The lower end of a foot valve's strainer has to be closed so that no grit over 1.5 mm gets in. The strainer is a tube of 0.3 mm stainless sheet, 22.6 mm in diameter and 22.9 mm across its welded lap. Measured from its end, the first 1.6 mm are plain and the openings begin above that; cover no more than 4 mm of the tube. Someone pulling the valve up by its strainer puts 100 N on this piece. It stands in sandy fresh water all season, and handling it must not cut fingers. Make 200,000 a year.

A shallow cup in stainless 304 matches the tube, so the two can be welded and neither corrodes the other. It is blanked from 0.4 mm strip, drawn in one stroke, trimmed, and tumbled to take off the sharp edge.

The bore is 22.8 mm. That is 0.1 mm less than the tube measures across its lap, so the cup pushes on snugly and stays put for welding. The inside corner radius is 0.8 mm, twice the sheet's thickness, which suits a single draw.

The cup is 3.2 mm high. Less the face and the corner, 2 mm of straight skirt lie on the tube, enough to cover the plain 1.6 mm band where the spot welds go while hiding little of the openings. With six welds, a 100 N pull puts about 17 N on each. The face is closed, so water enters only through the tube's wall.

The part in OpenSCAD (millimetres):

```openscad
// End cap.

$fn = 96;

CAP_BORE = 22.8;
CAP_T = 0.4;
CAP_L = 3.2;
CAP_R = 0.8;

eps = 0.01;

// Cylinder with its top edge rounded
module rounded_disc(r, h, fillet) {
    rotate_extrude()
        hull() {
            square([r, h - fillet]);
            square([r - fillet, h]);
            translate([r - fillet, h - fillet])
                circle(r = fillet);
        }
}

module cap() {
    difference() {
        rounded_disc(CAP_BORE / 2 + CAP_T, CAP_L, CAP_R + CAP_T);
        translate([0, 0, -eps])
            rounded_disc(CAP_BORE / 2, CAP_L - CAP_T + eps, CAP_R);
    }
}

cap();
```
